A rocker made of two equal plates passes the cam's push to the closing spring of a circuit breaker. Design the plate.

Positions are (back, up) from the rocker shaft, with the spring charged. The shaft is 14 in diameter and turns with the plates. An 8 mm pin at (-4.3,37.8) carries the roller that runs on the cam. Another at (6.9,-24) carries the roller against which the spring's plunger pushes forward, with 2.0 kN shared by both plates.

As the spring discharges, the rocker turns 33°, its upper end moving back. Two things must stay clear. The upper pin comes within 25 of the cam shaft's axis, where a tube of 24 diameter sits beside the cam. The plunger has a collar of 32 diameter that starts 17 behind the lower pin and follows it.

It works indoors, greased. 4,000 plates a year, and no budget for a press tool.

Each plate is a two-armed lever under half the spring's force, 1.0 kN on a lever of 24. I laser-cut it from 4 mm S355, since a press tool is ruled out, and ream the holes so that shaft and pins can be pressed in.

The bending is greatest at the shaft, where the plate is 24 wide less a hole of 14. That leaves a section modulus of 4 x (24³ - 14³) / (6 x 24) = 308 mm³, so 24,000 / 308 = 78 MPa, against a yield of 355. A wider hub would gain nothing and would hit the plunger's collar: with the spring discharged, the present radius of 12 clears it by less than 1.

The arms taper to a radius of 8 at the pins, which leaves 4 of metal round each hole. The upper end then passes the tube on the cam shaft with 25 - 8 - 12 = 5 to spare.

The plate is flat and the same on both faces, so one piece serves both sides of the rollers. It is zinc plated.

The model, in build123d:

```python
"""Rocker plate."""

import math
from build123d import *

def polar(centre, radius, angle):
    return (centre[0] + radius * math.cos(math.radians(angle)), centre[1] + radius * math.sin(math.radians(angle)))


def heading(a, b):
    return math.degrees(math.atan2(b[1] - a[1], b[0] - a[0])) % 360


def seen_from(origin, point):
    return (point[0] - origin[0], point[1] - origin[1])


def meet(a, from_a, b, from_b):
    """Where two links from a and b meet, left of the line from a to b."""
    span = math.dist(a, b)
    return polar(a, from_a, heading(a, b) + math.degrees(math.acos((from_a**2 + span**2 - from_b**2) / (2 * from_a * span))))


O = (0, 0)
CAM_SHAFT = (50, 203)
PLATE_T = 4
CLOSING_TURN = 120
OVER_CENTRE = 15
ROCKER_SHAFT = (8, 168)
ROCKER_ARM = 38
ROCKER_TAIL = 25
CHARGE_LOW, CHARGE_LIFT = 25, 22  # roller's distance from the cam shaft
CHARGED_R = CHARGE_LOW + CHARGE_LIFT * (1 + math.cos(math.pi * OVER_CENTRE / (CLOSING_TURN + OVER_CENTRE))) / 2
CHARGE_ROLLER, CHARGE_ROLLER_LOW = (meet(ROCKER_SHAFT, ROCKER_ARM, CAM_SHAFT, r) for r in (CHARGED_R, CHARGE_LOW))
SPRING_ROLLER = polar(ROCKER_SHAFT, ROCKER_TAIL, 286)


def face_of(edges):
    face = Face(Wire(edges))
    return face if face.normal_at().Z > 0 else -face


def arm(a, radius_a, b, radius_b):
    """Two rounds and the tangents between them: a link, a lever or a slot."""
    way, flank = heading(a, b), math.degrees(math.acos((radius_a - radius_b) / math.dist(a, b)))
    near = [polar(a, radius_a, way + turn) for turn in (flank, 180, -flank)]
    far = [polar(b, radius_b, way + turn) for turn in (-flank, 0, flank)]
    return face_of([Edge.make_three_point_arc(*near), Edge.make_line(near[2], far[0]), Edge.make_three_point_arc(*far), Edge.make_line(far[2], near[0])])


def holes(d, *centres):
    with Locations(*centres):
        Circle(d / 2, mode=Mode.SUBTRACT)


eyes = [seen_from(ROCKER_SHAFT, pin) for pin in (CHARGE_ROLLER, SPRING_ROLLER)]
with BuildPart() as plate:
    with BuildSketch():
        add([arm(O, 12, eye, 8) for eye in eyes])
        holes(14, O)
        holes(8, *eyes)
    extrude(amount=PLATE_T / 2, both=True)

result = plate.part
```
